A robotic mower's outer shell floats round its chassis. When the mower hits something, the shell is pushed back; two buffers on the chassis end that stroke.

- Datum: the front edge of a chassis bracket. From it a plastic tongue stands 8 mm forward, 20 wide and 4.2 thick. The bracket too is 4.2 thick, so the buffer's rear face has no backing above and below it. The buffer sits on this tongue and is fitted by hand.
- The shell's flat nose wall lies 28 mm ahead of the datum at rest, and 18 mm ahead at the end of its stroke.
- The first 6 mm of the stroke must stay free, so that light touches are sensed.
- Over the last 4 mm each buffer takes 1 J, a mean force of 250 N.
- Outdoors under the shell: rain, frost and summer heat.
- 100,000 a year.

A stroke that starts 28 ahead and leaves 6 free gives a buffer 22 long. The tongue fills the rear 8, so 14 of solid rubber take the 4 mm: a mean strain of 29%, which rubber repeats without damage where it is evenly backed. EPDM stands weather and frost.

The block is 28 wide and 12 high, and 250 N over 336 mm² is a mean of 0.7 MPa. At the back only the tongue's end and the bracket's edge beside it carry the force: 28 x 4.2 is 118 mm², so the mean there is 2.1 MPa, and the rubber above and below is pushed back past them. The hardness that gives 1 J has to be found by test, and so has whether the tongue's edge cuts into the rubber over many bumps.

It is pressed in a mould whose core forms the slot. At its mouth the slot is 19.6 x 3.9, so it stretches over the 20 x 4.2 tongue and grips without screw or glue. The flanks taper by 0.3, and the front edges are bevelled by about 1.2, which helps the piece out of its mould.

The part in build123d (millimetres):

```python
"""Bump buffer. Meets the shell's nose after 6 of the float; the two take 2 J over the last 4. Its rear face lies on x = 0."""

import math
from build123d import *

DRAFT = 1
BRACKET_T = 4.2
BUFFER = (22, 28, 12)
BUFFER_TONGUE = (8, 20)
CUT = Mode.SUBTRACT


def tan(degrees):
    return math.tan(math.radians(degrees))


def oblong(long, wide, radius=0, x=0, y=0):
    return [(x + a * long / 2, y + b * wide / 2, radius) for a, b in ((1, -1), (1, 1), (-1, 1), (-1, -1))]


def outline(corners, z=0, inset=0, at=Plane.XY):
    """A closed wire through corners (x, y, radius), moved inward by inset."""
    spots = [Vector(c[0], c[1], z) for c in corners]
    hand = math.copysign(1, sum(a.X * b.Y - b.X * a.Y for a, b in zip(spots, spots[1:] + spots[:1])))
    bends = []
    for k, corner in enumerate(corners):
        u, v = (spots[k] - spots[k - 1]).normalized(), (spots[(k + 1) % len(spots)] - spots[k]).normalized()
        turn, left = math.atan2(u.cross(v).Z, u.dot(v)), Vector(-u.Y, u.X)
        tip = spots[k] + (left + Vector(-v.Y, v.X)) * (hand * inset / (1 + u.dot(v)))
        radius = max(corner[2] - inset * hand * math.copysign(1, turn), 0.3) if corner[2:] and corner[2] else 0
        run = radius * math.tan(abs(turn) / 2)
        centre = tip - u * run + left * math.copysign(radius, turn)
        bends.append((tip - u * run, centre + (tip - centre).normalized() * radius, tip + v * run) if radius else (tip,))
    edges = []
    for bend, after in zip(bends, bends[1:] + bends[:1]):
        edges += [Edge.make_three_point_arc(*bend)] if bend[1:] else []
        edges.append(Edge.make_line(bend[-1], after[0]))
    return at * Wire(edges)


def stack(corners, levels, at=Plane.XY):
    """A ruled solid through one outline at levels (z, inset)."""
    return Solid.make_loft([outline(corners, z, inset, at) for z, inset in levels], ruled=True)


def prism(corners, z0, z1, draft=DRAFT, inset=0, at=Plane.XY):
    """The outline holds at z0 and narrows toward z1 by the draft."""
    if not draft:
        return Solid.extrude(Face(outline(corners, z0, inset, at)), at.z_dir * (z1 - z0))
    return stack(corners, [(z0, inset), (z1, inset + abs(z1 - z0) * tan(draft))], at)


long, wide, high = BUFFER
with BuildPart() as buffer:
    add(stack(oblong(wide, high, 2), [(0, 0), (1.5 - long, 0.3), (-long, 1.5)], Plane.YZ))
    add(prism(oblong(BUFFER_TONGUE[1] - 0.4, BRACKET_T - 0.3), 0, -BUFFER_TONGUE[0], 0.6, at=Plane.YZ), mode=CUT)

result = buffer.part
```
